The fork is the front half of a welding robot's forearm. It holds the tilting wrist and its drive, at the end of the arm, where mass costs most.

Datum: forearm axis at the fork's rear face; x ahead, y across.

- Forearm tube behind: spigot Ø68 × 3, 8 M6 on Ø90.
- Wrist axis along y at x = 450. Wrist 90 wide, tilts ±130°.
- Its reducer, outside one prong at y = 64: nose Ø60, 8 M3 on Ø70. Bearing 50 × 65 × 7 in the other prong; one of the two must float.
- Motor, 40 square and 105 long, lying across at x = 111, z = −12; a 9 mm belt, centred on y = 81, drives the reducer.
- A 14 mm torch cable comes along the axis and bends freely behind the wrist. A guide Ø21 leads it over the motor; its collar, Ø67.6 × 4 with a key at z = −35, is clamped between tube and fork.
- Hose ring on top, on an M8 stud at x = 140, y = −62. Plug of the wrist motor's lead in the bearing's prong, at x = 324, on 2 M4 34 apart.
- Load: 9 kg at the wrist, with 17 N m about its axis; 98 N m peak about the forearm.
- 60 a year.

The shape is a hollow body that splits into two prongs with drive lanes in them. Milled from solid, most of the block would become chips. I sand-cast it flat in A356 round one core, have it treated to T6, mill it from three sides, and drill the hose ring's thread and the zero mark from above.

The prongs stand 97 mm apart, 3.5 mm clear of the wrist on each side. The slot starts at x = 200, which leaves 250 mm behind the wrist axis for the cable to bend.

The belt lies in a recess and the motor in the body's hollow. Both are reached from the outside, under covers on faces 172 mm apart. The inner walls are 17.5 mm thick, 15.5 mm where the reducer sits and 15.75 mm at the bearing. Strength isn't the limit: 9 kg at 450 mm and the wrist's 17 N m bend the root with 57 N m. The walls give stiffness and room for threads.

The reducer fixes the wrist sideways. The bearing's seat is 0.5 mm deeper than the bearing, so that its outer ring can float. The bearing's outer face lies at y = −64 and the face round the seat at y = −64.25, which leaves 0.25 mm on each side. Were the two flush, all of that play would lie toward the wrist. Outward, the ring would touch its retainer, and a wrist 20 K warmer than the fork, which grows about 0.05 mm that way, would load the pair.

The part in CadQuery (millimetres):

```python
"""Fork. The origin lies on the forearm axis, 400 behind the rear face, so x here is the brief's x + 400."""

import math
import cadquery as cq

PITCH = {3: 0.5, 4: 0.7, 6: 1, 8: 1.25}
FIT = 0.03
LEAD_IN = 0.5
J5_OUT = 850
MARK = dict(d=2, deep=2)  # a pair of these lines up across each joint at its zero
J5_GEAR = dict(d=78, circle=70, n=8, m=3, nose=60)
J5_BELT = dict(centres=339)  # HTD 3M, 750 long
HOLDER = dict(m=8, stud=12, boss=28)
HUB = dict(recess=68, circle=90, n=8)
TUBE = dict(spigot=3)
FORK_ROWS = [(393, -54, 54, -54, 54, 2), (405, -57, 57, -54, 54, 2.1), (430, -79, 79, -55, 55, 3.2), (458, -100, 100, -56, 56, 5), (505, -106, 106, -56, 56, 6), (680, -106, 106, -52, 52, 6), (898, -106, 106, -48, 48, 6)]
FORK_ROOM = [(385, -31, 31, -31, 31, 2), (425, -32, 32, -33, 33, 2.3), (465, -50, 50, -46, 46, 4), (520, -54, 54, -48, 48, 5), (586, -52, 52, -45, 45, 5)]
FORK = dict(root=400, side=86, end=48, slot=600, gap=48.5, mouth=62, floor=66, seat=64, round_room=83, lane=54, motor_room=(80, 72), hatch=(48, 68), bearing=(50, 65, 7), play=0.5, hose_boss=(540, -62, 60))
J5_MOTOR_X = J5_OUT - J5_BELT["centres"]
J5_PLATE = dict(size=(74, 66), screws=(62, 38))
CABLE_GUIDE = dict(collar=4, key=(6, 35))
SIDE_COVER = dict(screws=(200, 72))
RETAINER = dict(screws=73)
J6_PLUG = dict(x=724, screws=34)
WAYS = {"+X": (1, 0, 0), "-X": (-1, 0, 0), "+Y": (0, 1, 0), "-Y": (0, -1, 0)}
DRAFT = math.tan(math.radians(1.5))
STOCK = 3  # machining allowance on the castings


def facing(way, x=0, y=0, z=0):
    """A work plane at a point, looking along one of the axes."""
    return cq.Plane(origin=(x, y, z), xDir=(0, 1, 0) if "X" in way else (1, 0, 0), normal=WAYS[way])


def ring(place, circle, count):
    """A bolt circle; it straddles the axes."""
    return cq.Workplane(place).polarArray(circle / 2, 180 / count, 360, count)


def corners(place, size):
    return cq.Workplane(place).rarray(*size, 2, 2)


def pad(place, size, radius, depth):
    """A block with rounded corners, extruded along Y from a work plane."""
    return cq.Workplane(place).rect(*size).extrude(depth).edges("|Y").fillet(radius)


def drill(places, d, depth):
    return places.circle(d / 2).extrude(-depth)


def tap(places, m, depth):
    """Blind threads, with the tap drill three pitches deeper."""
    return drill(places, m, depth).union(drill(places, round(m - PITCH[m], 1), depth + 3 * PITCH[m]))


def seat(place, d, depth, lead_in=LEAD_IN):
    """A bore for a spigot or bearing, with its lead-in."""
    mouth = cq.Solid.makeCone(d / 2 + lead_in, d / 2, lead_in, pnt=place.origin, dir=place.zDir * -1)
    return cq.Workplane(place).circle(d / 2).extrude(-depth).union(cq.Workplane(obj=mouth))


def section(x, y0, y1, z0, z1, n, slope):
    """The outline across X at x: y0 to y1 wide at mid-height, z0 to z1 high. n: 2 an ellipse, 3 full, 6 nearly square. Both halves lean in from the middle by slope, the draft."""
    y, half, mid, edges = (y0 + y1) / 2, (y1 - y0) / 2, (z0 + z1) / 2, []
    for high in (z1 - mid, z0 - mid):
        lean = min(slope * abs(high), 0.6 * half)
        turns = [k * math.pi / 400 for k in range(401)]
        rise = [abs(math.sin(t)) ** (2 / n) if 0 < k < 400 else 0 for k, t in enumerate(turns)]
        fine = [cq.Vector(x, y + (half - lean * r) * math.copysign(abs(math.cos(t)) ** (2 / n), math.cos(t)), mid + high * r) for t, r in zip(turns, rise)]
        run = [0]
        for a, b in zip(fine, fine[1:]):
            run.append(run[-1] + (b - a).Length)
        points = [fine[0]]
        for k in range(1, 12):
            s = run[-1] * k / 12
            i = sum(r <= s for r in run) - 1
            points.append(fine[i] + (fine[i + 1] - fine[i]) * ((s - run[i]) / (run[i + 1] - run[i])))
        points.append(fine[-1])
        ways = [cq.Vector(0, -lean, way * high).normalized() * (run[-1] / 12) for way in (1, -1)]
        edges.append(cq.Edge.makeSpline(points, tangents=ways, parameters=list(range(13)), scale=False))
    return cq.Wire.assembleEdges(edges)


def rounded(s, depth):
    """Rows that close the end s over depth, as a barrel about "y"."""
    x, y0, y1, z0, z1, n = s
    mid = (z0 + z1) / 2
    return [
        (x + depth * (1 - math.sqrt(1 - f * f)), y0, y1, mid + (z0 - mid) * f, mid + (z1 - mid) * f, n)
        for f in (0.12, 0.2, 0.3, 0.4, 0.5, 0.6, 0.7, 0.8, 0.87, 0.93, 0.97, 0.99, 1)
    ]


def even(rows):
    """Rows at even steps, on curves that pass through the given ones and never overshoot them: a loft through uneven sections bulges."""
    steps = [math.hypot(b[0] - a[0], max(abs(v - u) for u, v in zip(a[1:5], b[1:5]))) for a, b in zip(rows, rows[1:])]
    rates = [[(v - u) / h for u, v in zip(a, b)] for a, b, h in zip(rows, rows[1:], steps)]
    slopes = [rates[0], *([2 * p * q / (p + q) if p * q > 0 else 0 for p, q in zip(a, b)] for a, b in zip(rates, rates[1:])), rates[-1]]
    out, count = [], min(max(round(sum(steps) / 15), 20), 40)
    for i in range(count):
        s, k = i * sum(steps) / (count - 1), 0
        while k < len(steps) - 1 and s > steps[k]:
            s, k = s - steps[k], k + 1
        t, h = s / steps[k], steps[k]
        out.append([(1 + 2 * t) * (1 - t) ** 2 * a + t * (1 - t) ** 2 * h * p + t * t * (3 - 2 * t) * b + t * t * (t - 1) * h * q for a, b, p, q in zip(rows[k], rows[k + 1], slopes[k], slopes[k + 1])])
    return out


def flowing(rows, end=None):
    """A smooth, drafted solid along X through rows (x, y0, y1, z0, z1, n). end, a depth, rounds its far end."""
    if end:
        rows = rows[:-1] + rounded(rows[-1], -end)[::-1]
    rows = even(rows)
    near = [(rows[max(k - 1, 0)], rows[min(k + 1, len(rows) - 1)]) for k in range(len(rows))]
    steep = [min(math.hypot(1, max(abs(b[1] - a[1]), abs(b[2] - a[2])) / (b[0] - a[0])), 4) for a, b in near]
    return cq.Workplane(obj=cq.Solid.makeLoft([section(*r, DRAFT * s) for r, s in zip(rows, steep)]))


FORK_ROOT = facing("-X", FORK["root"])
J5_MOTOR = facing("+Y", J5_MOTOR_X, FORK["seat"])
FORK_RING = cq.Plane(origin=FORK["hose_boss"])
GUIDE_SEAT = TUBE["spigot"] + CABLE_GUIDE["collar"]
GUIDE_KEY = facing("-X", FORK["root"], 0, -CABLE_GUIDE["key"][1])
COVER_SEATS = [facing(way, J5_OUT - J5_BELT["centres"] / 2, side * FORK["side"]) for way, side in (("+Y", 1), ("-Y", -1))]
IDLE_SEAT = facing("-Y", J5_OUT, -FORK["seat"] - FORK["play"] / 2)  # half the play lies on each side of the bearing
J6_PLUG_SEAT = facing("-Y", J6_PLUG["x"], -FORK["floor"])


def fork_skin():
    x, gap = FORK["slot"], FORK["gap"]
    slot = (
        cq.Workplane("XY")
        .moveTo(x + 30, -gap)
        .lineTo(950, -gap)
        .lineTo(950, gap)
        .lineTo(x + 30, gap)
        .tangentArcPoint((-30, -30))
        .lineTo(x, 30 - gap)
        .tangentArcPoint((30, -30))
        .close()
        .extrude(70, taper=-1.5)
    )
    skin = flowing(FORK_ROWS, end=FORK["end"]).cut(slot).cut(slot.mirror("XY"))
    x, y, z = FORK["hose_boss"]
    hose_boss = cq.Solid.makeCone((HOLDER["boss"] + 3) / 2, HOLDER["boss"] / 2, 16, pnt=cq.Vector(x, y, z - 16), dir=cq.Vector(0, 0, 1))
    return skin.union(cq.Workplane(obj=hose_boss))


def fork_room():
    """The cored hollow of the body, and the belt and cable lanes in the prongs."""
    room = flowing(FORK_ROOM)
    room = room.union(cq.Workplane(facing("+X", FORK["slot"] - 30)).circle(FORK["mouth"] / 2).extrude(70))
    for way, side in (("+Y", 1), ("-Y", -1)):
        floor = side * FORK["floor"]
        lane = (
            cq.Workplane(facing(way, J5_OUT, floor))
            .circle(FORK["round_room"] / 2)
            .extrude(50)
            .union(cq.Workplane(facing(way, J5_OUT - J5_BELT["centres"] / 2, floor)).rect(J5_BELT["centres"], FORK["lane"]).extrude(50))
            .union(pad(facing(way, J5_MOTOR_X, floor), FORK["motor_room"], 10, 50))
        )
        room = room.union(lane).union(pad(facing(way, J5_MOTOR_X, side * 40), FORK["hatch"], 6, 30))
    return room


_, outer, width = FORK["bearing"]
fork = fork_skin().cut(fork_room())
fork = fork.intersect(cq.Workplane(origin=(FORK["root"], 0, 0)).box(600, 2 * FORK["side"], 200, centered=(False, True, True)))
fork = (
    fork.cut(seat(FORK_ROOT, HUB["recess"], GUIDE_SEAT))
    .cut(drill(cq.Workplane(GUIDE_KEY), CABLE_GUIDE["key"][0], GUIDE_SEAT))
    .cut(tap(cq.Workplane(FORK_RING), HOLDER["m"], HOLDER["stud"] + 2))
    .cut(tap(ring(FORK_ROOT, HUB["circle"], HUB["n"]), 6, 13))
)
for place in COVER_SEATS:
    fork = fork.cut(tap(corners(place, SIDE_COVER["screws"]), 4, 9))
drive, idle = facing("+Y", J5_OUT, FORK["seat"]), IDLE_SEAT
for place in (drive, idle):
    fork = fork.cut(cq.Workplane(place).circle((J5_GEAR["d"] + 2) / 2).extrude(STOCK))
fork = (
    fork.cut(seat(drive, J5_GEAR["nose"], 20))
    .cut(tap(ring(drive, J5_GEAR["circle"], J5_GEAR["n"]), J5_GEAR["m"], 8))
    .cut(seat(idle, outer + FIT, width + FORK["play"]))
    .cut(drill(cq.Workplane(idle), outer - 4, 20))
    .cut(pad(J5_MOTOR, (J5_PLATE["size"][0] + 4, J5_PLATE["size"][1] + 4), 9, STOCK))
    .cut(drill(corners(J5_MOTOR, J5_PLATE["screws"]), 4, 20))
    .cut(tap(ring(IDLE_SEAT, RETAINER["screws"], 4), 3, 8))
    .cut(tap(cq.Workplane(J6_PLUG_SEAT).pushPoints([(0, -J6_PLUG["screws"] / 2), (0, J6_PLUG["screws"] / 2)]), 4, 9))
    .cut(cq.Workplane(origin=(J5_OUT, FORK["gap"] + 8, FORK["end"] - MARK["deep"])).circle(MARK["d"] / 2).extrude(3 * MARK["deep"]))
)

result = fork
```
